A mower's blade motor sits in a cup that moves up and down through the chassis floor. This part keeps water and clippings out of the gap round the cup.
- Lower end: a step on the cup, 71 mm across and 4.5 mm high. A ring on the mowing deck closes round it and leaves a gap of 1.9 mm.
- Above the step the cup is 73 mm across.
- Upper end: a fixed collar on the same axis, 81 mm across and 5 mm high, with room for a 3.6 mm cable tie.
- Between the step's top and the collar's lower edge lie 24 mm at mid height, 4 mm at the highest cut and 44 mm at the lowest.
- It must not hinder a setting made by hand.
- Wet grass, sunlight from below, frost in storage.
- Yearly need: 40,000.

The short end of the travel decides the shape: the folds must lie flat in 4 mm. Two outward folds make four legs, with inner radii of 52 and 39 mm. The wall measures 2.2 mm across the radius, but the legs slope, so they are only 0.7 to 1.0 mm thick. Stacked, they take about 3.6 mm. That is close and needs a trial. At 44 mm the legs, 59 mm long together, only unfold and do not stretch.

EPDM stands weather and frost and stays soft. The part is pressed round a core and blown off it.

Both cuffs are thicker, at 2.4 mm. In the 1.9 mm gap the lower one is squeezed by a fifth, which seals it and holds it. It is also moulded 0.6 mm smaller across than the step. The upper cuff is 5.5 mm high and takes the tie.

The model, in CadQuery:

```python
"""Bellows."""

import cadquery as cq

WALL = 2.5
FLOOR = 104
DECK_Z = 68
CUP_Z = DECK_Z + WALL
CUFF_D = 71
CUFF_H = 4.5
COLLAR_D, COLLAR_BOTTOM, BELLOWS_WALL = 81, 99, 2.2


def turned(profile):
    """A solid of revolution about z, from corners (r, z)."""
    return cq.Workplane("XZ").polyline(profile).close().revolve(360, (0, 0, 0), (0, 1, 0))


def bellows_line(out):
    """The folds, out from the inside face. The cuffs are thicker: the deck clamps the lower one to the cup, and a tie the upper one to the collar."""
    cup, collar, low, folds = CUFF_D / 2 - 0.3 + out * 1.1, COLLAR_D / 2 + out * 1.1, CUP_Z + CUFF_H - 0.5, 2
    rise = (COLLAR_BOTTOM - 0.5 - low) / (2 * folds)
    return [(cup, CUP_Z), (cup, low), *[((52 if k % 2 else 39) + out, low + rise * k) for k in range(1, 2 * folds)], (collar, COLLAR_BOTTOM - 0.5), (collar, FLOOR)]


bellows = turned([*bellows_line(0), *bellows_line(BELLOWS_WALL)[::-1]])

result = bellows
```
